On top of the glider's pod stands a small pylon with a generator and its rotor. Design the foot between pod and pylon, three a year. x runs forward, z up, in the aircraft's frame.

Below, the pod's rounded crown rises from z = 226 at x = 80 to z = 231 at x = 200. Under it a bar has M5 threads at x = 88 and 145, from z = 213 down to 205. Above, the pylon's lower face is at z = 258, a streamlined section from x = 44 to 173 and about 22 mm wide. The pylon is hollow and can be shaped to fit over the foot.

A 5 mm motor cable comes down at x = 108. The rotor's axis is at z = 362. It pulls or drags with about 5 N, and the catapult adds some 10 N. The pylon comes off for transport, the airflow reaches 40 m/s, and no screw heads should stand in it.

The loads are small: 15 N, about 100 mm above the joint, makes 1.5 N m. The shape is the task, because a streamlined strut must grow out of a rounded crown. Printed PA12 gives that surface directly.

The foot flares from about 23 mm wide under the pylon to about 46 mm at the crown, and its underside is hollowed to the crown's curve. Two M5 × 40 screws clamp it down. Their heads sit at z = 245, inside the foot, where the pylon hides them.

A tongue of 42 × 12 mm stands 50 mm up into the pylon and takes the tilting load. Two cross holes of 2.3 mm near its top take tapping screws, so the pylon comes off without disturbing the foot. The heads of these two screws are 2.4 mm high, and the pylon's side lies at about y = -10.4 to -10.9. Seated at y = -9.5 they would reach y = -11.9, and stand out into the airflow by 1 to 1.5 mm. So I ask the pylon's designer to seat them at y = -7.7, in 6 mm counterbores. The heads then end at y = -10.1, which is 0.3 to 0.8 mm under the surface, and 1.5 mm of nylon is left between head and tongue. Screws of 2.9 × 13 mm end at y = 5.3, still inside the tongue. The front M5 screw goes down through the tongue in a 9 mm bore, which leaves 1.5 mm of nylon on each side. A separate 9 mm hole passes the cable.

CAD program (FreeCAD, mm):

```python
"""Pylon foot."""

import math

import FreeCAD as App
import Part
from FreeCAD import Vector

LEAD_IN = 0.5
PILOT = 2.3
ROWS = [(-2046, 9, 26, 50, 0), (-2000, 22, 6, 56, 0), (-1920, 31, -4, 60, 0), (-1810, 34, -6, 62, 0), (-1480, 39, -9, 69, 0),
        (-1260, 45, -11, 78, 0), (-1040, 53, -12, 93, 0), (-820, 62, -13, 112, 0.03), (-570, 78, -18, 135, 0.2),
        (-360, 94, -22, 157, 0.34), (-180, 106, -26, 177, 0.3), (-70, 111, -28, 190, 0.25), (-20, 112, -29, 202, 0.23),
        (25, 113, -30, 217, 0.22), (80, 114, -31, 226, 0.2), (200, 116, -34, 231, 0.14), (350, 118, -38, 234, 0.08),
        (500, 118, -45, 231, 0.04), (650, 116, -51, 222, 0), (850, 108, -57, 196, 0), (1060, 94, -58, 157, 0),
        (1220, 75, -52, 114, 0), (1320, 58, -43, 80, 0), (1390, 41, -31, 51, 0), (1422, 29, -23, 35, 0),
        (1440, 17, -14, 20, 0), (1448, 8, -6, 10, 0)]
PYLON_FOOT_ROWS = [(208, 14, 214, 0.26), (226, 24, 208, 0.25), (240, 32, 196, 0.22), (250, 39, 182, 0.19), (258, 43, 175, 0.175)]
PYLON_ROWS = [(258, 44, 173, 0.17), (310, 60, 185, 0.175), (362, 75, 197, 0.18)]
PYLON_SCREWS, PYLON_SCREW_Z, PYLON_SCREW_Y = (131, 159), 298, -7.7  # y is the heads' seat in the pylon, which sinks them
PYLON_BOLTS = (88, 145)
PYLON_BOLT_SEAT = 245
PYLON_WAY_X = 108
TONGUE = (42, 12, 50)


def between(a, b, count):
    return [a + (b - a) * k / count for k in range(count + 1)]


def body_row(x):
    """Half width, keel, crown and droop of the fuselage at x, on a smooth curve through ROWS."""
    def slope(j, i):
        p, q, r = ROWS[max(j - 1, 0)], ROWS[j], ROWS[min(j + 1, len(ROWS) - 1)]
        if p is q or q is r:
            return (r[i] - p[i]) / (r[0] - p[0])
        return ((q[i] - p[i]) / (q[0] - p[0]) * (r[0] - q[0]) + (r[i] - q[i]) / (r[0] - q[0]) * (q[0] - p[0])) / (r[0] - p[0])

    k = min(max(sum(r[0] <= x for r in ROWS) - 1, 0), len(ROWS) - 2)
    a, b = ROWS[k], ROWS[k + 1]
    h = b[0] - a[0]
    t = (x - a[0]) / h
    return [(1 + 2 * t) * (1 - t) ** 2 * a[i] + t * (1 - t) ** 2 * h * slope(k, i) + t * t * (3 - 2 * t) * b[i] + t * t * (t - 1) * h * slope(k + 1, i) for i in range(1, 5)]


def body_curve(x, s):
    """The fuselage: s is 0 at the crown, 1 at the keel, and negative on the right side."""
    half, keel, crown, droop = body_row(x)
    c = math.cos(math.pi * s)
    return x, (keel + crown) / 2 + (crown - keel) / 2 * c, half * math.sin(math.pi * s) * (1 - droop * c)


def aerofoil(thick, camber, s):
    """Height over chord of a four-digit section; s squared is the share of the chord, and s is negative below."""
    u = s * s
    half = 5 * thick * (0.2969 * abs(s) - 0.126 * u - 0.3516 * u ** 2 + 0.2843 * u ** 3 - 0.1036 * u ** 4)
    return math.copysign(1, s) * half + camber * u * (1 - u) * (5.5 - 3 * u)


def lean(curve, t, s):
    """The outward normal within the section, and how fast the surface moves that way along the body."""
    (_, a0, b0), (_, a1, b1) = curve(t, s - 1e-4), curve(t, s + 1e-4)
    run = math.hypot(a1 - a0, b1 - b0)
    na, nb = (b1 - b0) / run, (a0 - a1) / run
    (y0, a0, b0), (y1, a1, b1) = curve(t - 0.01, s), curve(t + 0.01, s)
    return na, nb, ((a1 - a0) * na + (b1 - b0) * nb) / (y1 - y0)


def inset(curve, t, s, depth):
    """A point that lies depth under the surface."""
    y, a, b = curve(t, s)
    na, nb, slope = lean(curve, t, s)
    inward = depth * math.hypot(1, slope)
    return y, a - inward * na, b - inward * nb


def on_body(x, a, b):
    return Vector(x, b, a)


def spline(points):
    curve = Part.BSplineCurve()
    curve.interpolate(Points=points, Parameters=[float(k) for k in range(len(points))])
    return curve.toShape()


def loft(sections):
    wires = [Part.Wire([spline(points), Part.makeLine(points[-1], points[0])]) for points in sections]
    return Part.makeLoft(wires, True, False, False, 8)


def hull(curve, place, stations, s0, s1, depth=0):
    """The solid under the surface from s0 to s1, closed by a flat."""
    return loft([[place(*inset(curve, t, s, depth)) for s in between(s0, s1, max(8, round(20 * abs(s1 - s0))))] for t in stations])


def body_stations(x0, x1, step=30):
    return between(x0, x1, max(4, round((x1 - x0) / step)))


def body_arch(x0, x1, s0, s1, depth=0, step=30):
    return hull(body_curve, on_body, body_stations(x0, x1, step), s0, s1, depth)


def pylon_holes():
    return [*[(x, 6) for x in PYLON_BOLTS], (PYLON_WAY_X, 9)]


def strut(rows):
    sections = []
    for z, tail, nose, thick in rows:
        sections.append([Vector(nose - (nose - tail) * s * s, (nose - tail) * aerofoil(thick, 0, s) + 0.8 * s * abs(s), z) for s in between(-1, 1, 28)])
    return loft(sections)


def pylon_screws():
    return [Vector(x, PYLON_SCREW_Y, PYLON_SCREW_Z) for x in PYLON_SCREWS]


top = PYLON_ROWS[0][0]
foot = strut(PYLON_FOOT_ROWS).cut(body_arch(-10, 260, -0.45, 0.45, -0.05))

tongue = Part.makeBox(*TONGUE, Vector(PYLON_BOLTS[1] - TONGUE[0] / 2, -TONGUE[1] / 2, top))
tongue = tongue.makeFillet(3, [e for e in tongue.Edges if e.BoundBox.ZLength > 1])
tongue = tongue.makeChamfer(LEAD_IN, [e for e in tongue.Edges if e.CenterOfMass.z > top + TONGUE[2] - 0.01])
foot = foot.fuse(tongue).removeSplitter()

for x, d in pylon_holes():
    foot = foot.cut(Part.makeCylinder(d / 2, 120, Vector(x, 0, top - 60)))
for x in PYLON_BOLTS:
    foot = foot.cut(Part.makeCylinder(4.5, 80, Vector(x, 0, PYLON_BOLT_SEAT)))
for seat in pylon_screws():
    foot = foot.cut(Part.makeCylinder(PILOT / 2, 40, seat - Vector(0, 20, 0), Vector(0, 1, 0)))

result = foot
Part.show(result)
```
